This is the right wing segment ahead of the aileron; 60 a year. Datum: leading edge at the inner end, x aft, y outboard, z up from the chord line.

Span 302; chord 219.5 tapering to 196.5; straight leading edge; 12% thick, 3.5% camber. It is glued to segments at both ends and on a 10 mm spar at x 52, z 5. The aileron hinges at x 140, z 6; its round nose has a radius of 9.6 inboard, 7.3 outboard.

From below it takes a servo (30 x 10 x 27, output facing outboard at x 76, y 50, z 6, lugs 36 apart) and a radio (38 x 24 x 9) whose 6.35 mm SMA stud, 15 long, points up at x 67, y 192; the antenna needs 6 of it, the nut 1.8. Covers 52 x 70 x 1.4, centred at x 84, y 47 and 201, have screws 31.5 either side along the span. Leads enter at x 118.5, z 6. Lift is about 37 N.

The spar takes the bending, so the panel only has to hold its shape and pass 37 N to the tube. That allows a PLA skin of 0.7 mm over diamond ribs of 0.52 mm.

It prints standing on its inner end. The ribs lean at 45° and carry themselves. A thin sleeve surrounds the spar, and a web ties it to both skins.

Both bays are 46 mm wide with their roof at z 11. Their outboard ends slope at 45°, so they also print without support. Ledges in the inner bay take the servo's lugs, and recesses sink the covers into the skin.

The antenna's seat lies at z 18, 7 mm above the radio's top. Of the 15 mm stud that leaves 8 mm: 1.8 for the nut and 6.2 for the antenna.

At the rear the panel ends in a hollow cove whose lips stop 6 mm ahead of the hinge. It clears the aileron's nose by about 1 mm at the inner end.

The part in build123d (millimetres):

```python
"""Outer panel right."""

import math
from functools import cache
from build123d import *

SIDES = (-1, 1)  # left, right
FOOTED = (Align.CENTER, Align.CENTER, Align.MIN)
SKIN = 0.7
END_RIB = 0.9  # three layers
EDGE = 1.1  # trailing edges and the coves' lips
RIB, RIB_PITCH, RIB_START = 0.52, 75, 12  # diamond lattice under the skins; it leans at 45 degrees, so a layer of it is two beads wide
SOLID_NOSE = 2
SLIP, RUN = 0.3, 0.4  # on a diameter: glued or pushed in; turning
TAPPING_PILOT = 1.8
ROOT_CHORD, TAPER = 271, 0.076
WING_FOIL = (0.12, 0.035)  # thickness and camber
KINK_Y = 678
OUTER_SPAN = 302
AILERON_X, AILERON_Z, AILERON_LIP = 140, 6, 6  # hinge line; the cove's lip ends this far ahead of it
SPAR_X = 52
OUTER_SPAR_Z = 5
OUTER_SPAR_D = 10
DUCT_X, DUCT_Z, DUCT = 115, 148, (36, 14)  # cable way through the wing
OUTER_DUCT = (118.5, 6, 13, 9)  # on to the bays: x, height, width, depth
NOSE_WINDOWS = [(4, 5, 36), (SPAR_X, OUTER_SPAR_Z, 24)]
OUTER_WINDOWS = [*NOSE_WINDOWS, (120, 6, 24)]
BAY_X, BAY_W, BAY_NEAR, BAY_FAR, BAY_TOP = 84, 46, 32, 9, 11  # servo and radio bays under the outer wing
BAY_COVER, BAY_COVER_Y, BAY_SCREW_Y = (52, 70, 1.4), -3, 31.5
AILERON_SERVO = (76, 50, AILERON_Z)  # output axis at the top of the case
ANTENNA_X, ANTENNA_Y, ANTENNA_Z = 67, 192, 18
RADIO, RADIO_X, RADIO_Y = (38, 24, 9), 81, ANTENNA_Y + 12
BAY_LEADS, BAY_LEAD_SLOT = [(AILERON_SERVO[1] + 6, 1.5), (ANTENNA_Y, 6)], (12, 6)  # y and height; the slots pass a servo socket
SMA_D = 6.35
SERVO, SERVO_AXIS, SERVO_LUGS, SERVO_LUG_T = (30, 10, 27), 7, 36, 2


def chord_at(y):
    return ROOT_CHORD - TAPER * y


def heights(chord, x, foil):
    """Lower and upper surface of a NACA four-digit section, x behind its leading edge."""
    u, (thick, camber) = x / chord, foil
    half = 5 * thick * chord * (0.2969 * u ** 0.5 - 0.126 * u - 0.3516 * u ** 2 + 0.2843 * u ** 3 - 0.1036 * u ** 4) + EDGE / 2 * u
    mean = camber * chord * (1 - ((u - 0.4) / (0.4 if u < 0.4 else 0.6)) ** 2)
    return mean - half, mean + half


def curve(points):
    return Edge.make_spline(points, parameters=list(range(len(points))))


def section(y, lead, chord, foil, z=0, cove=None):
    """A wing section across y. With cove = (hinge, lip) it ends in the hollow that a control surface turns in."""
    end = cove[0] - cove[1] - lead if cove else chord
    xs = [end * (k / 9) ** 2 for k in range(10)]
    lower, upper = ([Vector(lead + x, y, z + heights(chord, x, foil)[k]) for x in xs] for k in (0, 1))
    edges = [curve(upper[::-1] + lower[1:])]
    if not cove:
        return Face(Wire([*edges, Edge.make_line(lower[-1], upper[-1])]))
    low, high = lower[-1] + (0, 0, EDGE), upper[-1] - (0, 0, EDGE)
    deepest = Vector(cove[0] - math.hypot(cove[1], (high.Z - low.Z) / 2), y, (high.Z + low.Z) / 2)
    return Face(Wire([*edges, Edge.make_line(lower[-1], low), Edge.make_three_point_arc(low, deepest, high), Edge.make_line(high, upper[-1])]))


def strip(y, lead, chord, foil, start, end, z=0, wall=0, round_nose=False):
    """The part of a section from x = start to end, inside a wall; with round_nose it is a control surface."""
    xs = [(math.sqrt(start - lead) + (math.sqrt(end - lead) - math.sqrt(start - lead)) * k / 6) ** 2 for k in range(7)]
    sides = []
    for k, inward in ((0, 1), (1, -1)):
        slopes = [(heights(chord, x, foil)[k] - heights(chord, x - 0.1, foil)[k]) / 0.1 for x in xs]
        sides.append([Vector(lead + x, y, z + heights(chord, x, foil)[k] + inward * wall * math.hypot(1, s)) for x, s in zip(xs, slopes)])
    lower, upper = sides
    nose = Vector(start - (upper[0].Z - lower[0].Z) / 2, y, (upper[0].Z + lower[0].Z) / 2)
    front = Edge.make_three_point_arc(upper[0], nose, lower[0]) if round_nose else Edge.make_line(upper[0], lower[0])
    return Face(Wire([curve(upper[::-1]), front, curve(lower), Edge.make_line(lower[-1], upper[-1])]))


def outer_station(s):
    return s, 0, chord_at(KINK_Y + s), WING_FOIL


def across(y, x=0, z=0, way=1):
    """A plane across the span whose normal points along it."""
    return Plane((x, y, z), x_dir=(1, 0, 0), z_dir=(0, way, 0))


def along(x, y=0, z=0, way=1):
    """A plane across the fuselage whose normal points aft."""
    return Plane((x, y, z), x_dir=(0, 1, 0), z_dir=(way, 0, 0))


def cells(rooms, z, windows, sleeves, blocks=None, duct=False):
    """The hollow of a printed panel: the loft through rooms, less diamond ribs, blocks and the spars' sleeves (x, z, bore, end), which a web ties to both skins.
    Windows in the ribs (x, height, half diagonal) clear the sleeves and join the cells, so that all open at the panel's end; odd corners stay filled."""
    box, slant = Compound(rooms).bounding_box(), math.sqrt(2)
    with BuildPart() as rib:
        with BuildSketch(Plane.XZ):
            with Locations((box.center().X * slant, z)):
                Rectangle((box.size.X + 6) * slant, 60)
            for x, height, size in [*windows, *((x, level - z, 0.9 * bore + 8) for x, level, bore, _ in sleeves)]:
                with Locations((x * slant, z + height)):
                    RegularPolygon(size, 4, mode=Mode.SUBTRACT)
            if duct:
                with Locations((DUCT_X * slant, DUCT_Z - 1)):
                    SlotOverall(DUCT[0] * slant, DUCT[1], mode=Mode.SUBTRACT)
        extrude(amount=RIB / 2, both=True)
    with BuildPart() as ribs:
        for lean in SIDES:
            near, far = sorted((lean * box.min.X, lean * box.max.X))
            steps = range(math.ceil((-far - RIB_START) / RIB_PITCH), math.floor((box.size.Y - near - RIB_START) / RIB_PITCH) + 1)
            with Locations(*[Pos(0, box.min.Y + RIB_START + k * RIB_PITCH) * Rot(0, 0, 45 * lean) for k in steps]):
                add(rib.part)
        for x, height, bore, end in sleeves:
            with BuildSketch(across(box.min.Y - 5, x, height)):
                Circle((bore + SLIP) / 2 + SKIN)
                Rectangle(SKIN, 50)
            extrude(amount=end - box.min.Y + 5)
        if blocks:
            add(blocks)
    with BuildPart() as room:
        loft(rooms, ruled=len(rooms) == 2)
        add(ribs.part, mode=Mode.SUBTRACT)
    return [cell for cell in room.solids() if cell.vertices().sort_by(Axis.Y)[-1].Y - cell.vertices().sort_by(Axis.Y)[0].Y > 1.2 * RIB_PITCH]


def bay_cover_at(y, way=1):
    """Seat of the cover under a bay of the outer wing; z points into the wing."""
    front, rear = (heights(chord_at(KINK_Y + y), BAY_X + k * BAY_COVER[0] / 2, WING_FOIL)[0] for k in (-1, 1))
    return Pos(BAY_X, way * (y + BAY_COVER_Y), (front + rear) / 2 + BAY_COVER[2]) * Rot(0, -math.degrees(math.atan2(rear - front, BAY_COVER[0])), 0)


BAYS = (AILERON_SERVO[1], RADIO_Y)
SERVO_MID = SERVO[0] / 2 - SERVO_AXIS


@cache
def make_outer_panel_right():
    cove = (AILERON_X, AILERON_LIP)
    with BuildPart() as blocks:  # walls of the two bays, sloped to print without supports
        with BuildSketch(Plane.YZ.offset(BAY_X)):
            for y in BAYS:
                Polygon((y - BAY_NEAR - 22, -8), (y + BAY_FAR + 26, -8), (y + BAY_FAR + 26, 2), (y + BAY_FAR + 2, BAY_TOP + 1.5), (y - BAY_NEAR - 1.5, BAY_TOP + 1.5), align=None)
        extrude(amount=BAY_COVER[0] / 2 + 1.5, both=True)
        with BuildSketch(Plane((ANTENNA_X, ANTENNA_Y, BAY_TOP))):  # boss under the antenna
            RegularPolygon(12, 4)
        extrude(amount=15)
    with BuildPart() as panel:
        loft([section(*outer_station(s), cove=cove) for s in (0, OUTER_SPAN)], ruled=True)
        rooms = [strip(*outer_station(s), SOLID_NOSE, AILERON_X - depth, wall=SKIN) for s, depth in ((END_RIB, 13), (OUTER_SPAN + 2, 11))]
        add(cells(rooms, 0, OUTER_WINDOWS, [(SPAR_X, OUTER_SPAR_Z, OUTER_SPAR_D, OUTER_SPAN + 5)], blocks.part), mode=Mode.SUBTRACT)
        with Locations(across(0, SPAR_X, OUTER_SPAR_Z)):
            Cylinder((OUTER_SPAR_D + SLIP) / 2, 2 * OUTER_SPAN + 2, mode=Mode.SUBTRACT)
        with BuildSketch(Plane.YZ.offset(BAY_X)):
            for y in BAYS:
                Polygon((y - BAY_NEAR, -9), (y + BAY_FAR + 16, -9), (y + BAY_FAR + 16, BAY_TOP - 16), (y + BAY_FAR, BAY_TOP), (y - BAY_NEAR, BAY_TOP), align=None)
        extrude(amount=BAY_W / 2, both=True, mode=Mode.SUBTRACT)
        x, y, z = AILERON_SERVO
        lug = z + SERVO_LUG_T / 2
        with Locations((x + SERVO_MID, y - BAY_NEAR, lug)), GridLocations(SERVO_LUGS + 3, 0, 2, 1):  # ledges for the servo's lugs
            Box(8.4, BAY_NEAR - 6, BAY_TOP - lug + 1, align=(Align.CENTER, Align.MIN, Align.MIN))
        with Locations((x + SERVO_MID, y - SERVO[2] / 2, lug)), GridLocations(SERVO_LUGS, 0, 2, 1):
            Cylinder(TAPPING_PILOT / 2, 7, align=FOOTED, mode=Mode.SUBTRACT)
        for y in BAYS:
            with BuildSketch(Plane(bay_cover_at(y) * Plane.YZ.location)):  # the cover's recess runs out on a slope
                half = (BAY_COVER[1] + RUN) / 2
                Polygon((-half, -3), (half + 3, -3), (half, 0), (-half, 0), align=None)
            extrude(amount=(BAY_COVER[0] + RUN) / 2, both=True, mode=Mode.SUBTRACT)
            with Locations(bay_cover_at(y)), GridLocations(0, 2 * BAY_SCREW_Y, 1, 2):
                Cylinder(TAPPING_PILOT / 2, 6, align=FOOTED, mode=Mode.SUBTRACT)
        with BuildSketch(across(0, *OUTER_DUCT[:2])):  # the leads come in through the end rib
            SlotOverall(*OUTER_DUCT[2:])
        extrude(amount=END_RIB + 0.1, mode=Mode.SUBTRACT)
        with BuildSketch(*[along(BAY_X + BAY_W / 2 - 1, y, z) for y, z in BAY_LEADS]):  # and through the bays' rear walls
            SlotOverall(*BAY_LEAD_SLOT)
        extrude(amount=5.7, mode=Mode.SUBTRACT)
        with Locations((RADIO_X, RADIO_Y - BAY_NEAR, BAY_TOP + 1)):  # ledge that squares the radio
            Box(RADIO[0], ANTENNA_Y - RADIO[1] / 2 - SLIP / 2 - RADIO_Y + BAY_NEAR, 4, align=(Align.CENTER, Align.MIN, Align.MAX))
        with Locations((ANTENNA_X, ANTENNA_Y, ANTENNA_Z)):
            Cylinder((SMA_D + SLIP) / 2, 20, mode=Mode.SUBTRACT)
            Cylinder(7, 5, align=FOOTED, mode=Mode.SUBTRACT)
    return panel.part


result = make_outer_panel_right()
```
